- Pins a hydraulic lift cylinder's eye between two lugs on a scissor frame. Datum: the outer face of one lug.
- Eye: plain steel, 120 mm wide, bore 40.1 mm, no bush.
- Lugs: 20 mm thick, holes 40.25 mm, outer faces 161 mm apart.
- A 6 mm keeper plate lies on the datum face, its straight edge 12 mm from the pin's axis. Through it the pin must be held against turning and sliding.
- Load: 69 kN from the cylinder at its relief pressure. The eye turns about 110° on the pin in every lift.
- The pin must come out for service.
- Four per machine, 8,000 a year.

With no bush in the eye, the pin is itself the bearing surface. I use 42CrMo4 bar, quenched and tempered to a yield of 750 MPa, turned to 39.95 mm, with a hardened and ground shank and zinc plating.

Steel on steel at 69,000 N / (40 × 120 mm) = 14 MPa, turning 110° in every lift, will gall if it runs dry, and the plain eye has no way in for grease. The pin therefore brings its own: an M8 × 1 grease nipple in its datum end, a 7 mm bore 100 mm deep along the axis, and a 4 mm cross hole from there to the shank. The cross hole lies at the middle of the eye, 16 + 161 / 2 = 96.5 mm from that end. Seen from there, it comes out a quarter turn anticlockwise from the keeper. The middle of the eye's load stays about 50° or more away from it at all four joints, so the grease enters where the pin isn't pressed. Both holes are drilled, and the cross hole's mouth is smoothed, before the shank is hardened.

With the load spread over the eye, bending is 34,500 N × (70.5 − 30) mm = 1.40 kNm. On a section modulus of 6,250 mm³, less the bore, that is 223 MPa. The cross hole lies where bending is greatest, and can treble the stress at its edge: 3 × 223 = 669 MPa, still under the yield of 750 MPa.

The pin is 181 mm long: 4 mm past the far lug and 16 mm past the datum face. In that longer end a slot 6.6 mm wide is milled to 11.7 mm from the axis. The keeper's edge enters it with 0.3 mm of play. The slot's floor stops the pin turning and its sides stop it sliding, without a head or a second cross hole. The nipple's thread reaches 4 mm from the axis, which leaves 7.7 mm of steel under the slot. Chamfers of 2 mm lead both ends through the lugs.

The part in CadQuery (millimetres):

```python
"""Ram pin. The lug's face is at z = 0; the keeper's slot holds it against turning and sliding."""

import cadquery as cq

PIN_PLAY = 0.05
RAM_PIN = 40
RAM_EYE_W = 120
RAM_LUG_T = 20
RAM_GRIP = RAM_EYE_W + 1 + 2 * RAM_LUG_T
KEEPER_T = 6
KEEPER_PLAY = 0.3
KEEPER_IN = 12
NIPPLE_D = 8  # M8 x 1
NIPPLE_DEEP = 10
GREASE_BORE = 7  # the nipple's tap drill
GREASE_DEEP = 100
CROSS_HOLE = 4

r, low, top = (RAM_PIN - PIN_PLAY) / 2, -RAM_GRIP - 4, KEEPER_T + 10

pin = (
    cq.Workplane("XY", origin=(0, 0, low))
    .circle(r)
    .extrude(top - low)
    .faces("<Z or >Z")
    .edges()
    .chamfer(2)
)
slot = cq.Workplane("XY", origin=(KEEPER_IN - KEEPER_PLAY, 0, KEEPER_T / 2)).box(
    RAM_PIN, RAM_PIN, KEEPER_T + 2 * KEEPER_PLAY, centered=(False, True, True)
)

# grease: in at the top, along the axis, and out at the middle of the eye on the unloaded side, +y
nipple_hole = cq.Workplane("XY", origin=(0, 0, top)).circle(NIPPLE_D / 2).extrude(-NIPPLE_DEEP)
grease_bore = cq.Workplane("XY", origin=(0, 0, top)).circle(GREASE_BORE / 2).extrude(-GREASE_DEEP)
cross_hole = cq.Workplane("XZ", origin=(0, 0, -RAM_GRIP / 2)).circle(CROSS_HOLE / 2).extrude(-RAM_PIN)

result = pin.cut(slot).cut(nipple_hole).cut(grease_bore).cut(cross_hole)
```
